Inside the plastic outer link of a finger exerciser, a metal piece must take 3.3 N m from the elbow shaft to the holder of the finger bar, and up to 4.5 N m of bending from the bar's reach to the side. With the elbow as datum and x along the link, the shaft ends in a 6.03 mm steel square, 7.7 mm long, with its corners rounded to 8 mm across and an M3 thread in its end. The holder lies flat against the piece and has M3 threads at (37.5, 5.0) and (28.5, 6.2); their countersunk screws come from the opposite side, where the plastic wall lies close. Two 2.2 mm cover screws pass through at (17, −1) and (35, −5). The shell leaves a radius of 11 mm round the elbow and 13.5 mm round a point 33 mm along, but 2.5 mm less at its floor, where the corner is rounded. There must be no play at the shaft. 500 are made yearly.

Any play at the shaft would show at the fingertips, so the square is pressed in. The hole is broached to 6 mm, 0.03 mm less than the square. The shaft's rounded corners leave flats 5.2 mm wide. Over 7.7 mm of length the peak pressure on them is about 3 × 3300 / (5.2² × 7.7) = 48 MPa, which 6061 holds easily. I mill the piece from plate of that alloy.

The square needs length, but the rest does not. So a hub 13.4 mm across stands 8 mm high, and the arm beyond it is only 3.5 mm thick. There the bending makes 4500 / (15 × 3.5² / 6) = 147 MPa: it does not yield, but long life is to be tested. An M3 screw and a washer on the hub secure the shaft.

The outline runs like a belt round the hub, the two holder screws and the far cover screw, with a 4.2 mm radius about each screw. That keeps metal where the load passes and stays inside the shell. The holder's screws are countersunk, because their heads lie against the plastic wall.

CAD program (build123d, mm):

```python
"""Outer core."""

import math
from build123d import *

SQUARE = 6
OUTER_CORE_T, OUTER_HUB_R, OUTER_HUB_T, CORE_RIM = 3.5, 6.7, 8, 4.2
LID_SCREWS = [(17, -1), (35, -5)]
HOLDER_TIP, HOLDER_ANGLE, HOLDER_Z = (91, -2), -7.5, 2
TANG_SCREWS = [54, 63]  # from the tip
CLEAR = {2: 2.4, 2.2: 2.5, 2.5: 2.9, 2.9: 3.2, 3: 3.4, 4: 4.5}
SUNK = 2.24  # head of ISO 10642, in diameters
UP = (Align.CENTER, Align.CENTER, Align.MIN)
DOWN = (Align.CENTER, Align.CENTER, Align.MAX)
FLIP = Rot(180, 0, 0)


def polar(radius, angle):
    return radius * math.cos(math.radians(angle)), radius * math.sin(math.radians(angle))


def belt_path(start, wheels, end):
    """Arcs and straights round (centre, radius) wheels, anticlockwise where the radius is positive, from one heading to another."""
    headings = [start]
    for (a, ra), (b, rb) in zip(wheels, wheels[1:]):
        span = Vector(b) - Vector(a)
        headings.append(math.degrees(math.atan2(span.Y, span.X) - math.asin((rb - ra) / span.length)))
    edges = []
    for (centre, radius), first, last in zip(wheels, headings, [*headings[1:], end]):
        turn = (last - first) % math.copysign(360, radius)
        arc = Edge.make_three_point_arc(*(Vector(centre) + Vector(polar(radius, first - 90 + turn * u)) for u in (0, 0.5, 1)))
        edges += [Edge.make_line(edges[-1] @ 1, arc @ 0), arc] if edges else [arc]
    return edges


def face_up(edges):
    face = Face(Wire(edges))
    return face if face.normal_at().Z > 0 else -face


def bore(diameter, depth, lead_in=0.0):
    """A flat-bottomed hole down from the present locations."""
    Cylinder(diameter / 2, depth, align=DOWN, mode=Mode.SUBTRACT)
    if lead_in:
        Cone(diameter / 2, diameter / 2 + lead_in, lead_in, align=DOWN, mode=Mode.SUBTRACT)


def countersunk(size, depth):
    bore(CLEAR[size], depth, (SUNK * size - CLEAR[size]) / 2)


def from_below(z, points):
    return Locations(*(Pos(x, y, z) * FLIP for x, y in points))


HOLDER_PLACE = Pos(*HOLDER_TIP, HOLDER_Z) * Rot(0, 0, HOLDER_ANGLE)  # the holder runs from its tip toward -x
TANG_HOLES = [tuple((HOLDER_PLACE * Pos(-distance, 0)).position)[:2] for distance in TANG_SCREWS]

hub = ((0, 0), OUTER_HUB_R + 1.3)
wheels = [hub, *((at, CORE_RIM) for at in (LID_SCREWS[1], *TANG_HOLES)), hub]
with BuildPart() as core:
    extrude(face_up(belt_path(270, wheels, 270)), amount=OUTER_CORE_T)
    Cylinder(OUTER_HUB_R, OUTER_HUB_T, align=UP)
    Box(SQUARE, SQUARE, OUTER_HUB_T, align=UP, mode=Mode.SUBTRACT)
    with from_below(0, TANG_HOLES):
        countersunk(3, OUTER_CORE_T)
    with from_below(0, LID_SCREWS):
        bore(CLEAR[2.2], OUTER_CORE_T)

result = core.part
```
